- Hinge plate between a floating brush head and the robot's body, four per robot, 600 a year.
- Datum: hinge axis on the body's cap face; x toward the brush.
- Pin: 10 mm, in a flanged polymer bush, 12 outside, flange 1 thick. Cap face to pin head is 13.5 at the front head and 16 at the rear; leave about 1.5 play on each side at the front.
- Two fixed 8 mm shoulder screws, on a 24 radius at ±84 degrees from x, must stop the swing 8 degrees either way from level.
- With the pin out, the head must slide off along x past these screws.
- Head: three M6 threads at x 38, 18 apart; its beam begins at x 49 and is 66.7 high.
- A belt runs 24 behind the axis.
- A knock loads one stop with up to 1.6 kN. Water and grit.

The front pins leave 13.5 mm; less the bush's flange and the play, 9.5 remain, so I mill the link from 9.525 plate in 6061-T6. At 1.6 kN a stop screw presses on its slot with 1,600 / (8 × 9.5) = 21 MPa.

Two arc slots, 8.8 wide, follow the guide screws. Their front ends stop the swing: the upper one as the head rises, the lower one as it sinks. At the back they run out through the edge, so with the pin removed the head pulls straight off.

The plate is as high as the beam and runs from 19 behind the axis, clear of the belt, to the beam's face. The three M6 heads sink 6.2 into counterbores and end flush. The bush's hole is reamed to 12. A small window lies between the hinge and the screws.

The part in CadQuery (millimetres):

```python
"""Link. Its origin is on the hinge axis, on the plate's inner face, 2.5 out from the cap face; x points toward the brush and z away from the body. The slots' front ends stop the swing. They are open at the back, so that the head slides off once its two pins are out."""

import math
import cadquery as cq

CLEAR = {3: 3.4, 4: 4.5, 5: 5.5, 6: 6.6, 8: 8.5, 10: 10.5, 16: 16.5, 22: 22.5}
SWING = 8
LINK_T = 9.525
BUSH_D = 12
GUIDE_R, GUIDE_ANGLE, GUIDE_D, LINK_BACK, LINK_SCREW_X, LINK_SCREW_PITCH, LINK_WINDOW = 24, 84, 8, -19, 38, 18, (21, 10, 22)
BEAM_BACK = 49
BEAM_H = 66.675


def polar(r, angle):
    a = math.radians(angle)
    return r * math.cos(a), r * math.sin(a)


LINK_SUNK = 6.2
LINK_COUNTERBORE = 11
LINK_SCREWS = [(LINK_SCREW_X, k * LINK_SCREW_PITCH) for k in (-1, 0, 1)]
SLOT_PLAY = 0.8

stop = GUIDE_ANGLE - SWING + math.degrees(SLOT_PLAY / 2 / GUIDE_R)
slot_r = (GUIDE_D + SLOT_PLAY) / 2
inner, outer = GUIDE_R - slot_r, GUIDE_R + slot_r
end_x, end_y = polar(GUIDE_R, stop)
tip_x, tip_y = polar(slot_r, stop - 90)

slots = (
    cq.Workplane("XY")
    .moveTo(LINK_BACK, inner)
    .lineTo(0, inner)
    .threePointArc(polar(inner, (stop + 90) / 2), polar(inner, stop))
    .threePointArc((end_x + tip_x, end_y + tip_y), polar(outer, stop))
    .threePointArc(polar(outer, (stop + 90) / 2), (0, outer))
    .lineTo(LINK_BACK, outer)
    .close()
    .extrude(LINK_T)
    .mirror("XZ", union=True)
)

window = (
    cq.Workplane("XY")
    .box(*LINK_WINDOW[1:], LINK_T, centered=(True, True, False))
    .edges("|Z")
    .fillet(3.5)
    .translate((LINK_WINDOW[0], 0, 0))
)

link = (
    cq.Workplane("XY")
    .box(BEAM_BACK - LINK_BACK, BEAM_H, LINK_T, centered=(False, True, False))
    .translate((LINK_BACK, 0, 0))
    .cut(slots)
    .edges("|Z")
    .edges("<X")
    .fillet(2.4)
    .cut(window)
    .faces(">Z")
    .workplane(origin=(0, 0, LINK_T))
    .hole(BUSH_D)
    .pushPoints(LINK_SCREWS)
    .cboreHole(CLEAR[6], LINK_COUNTERBORE, LINK_SUNK)
)

result = link
```
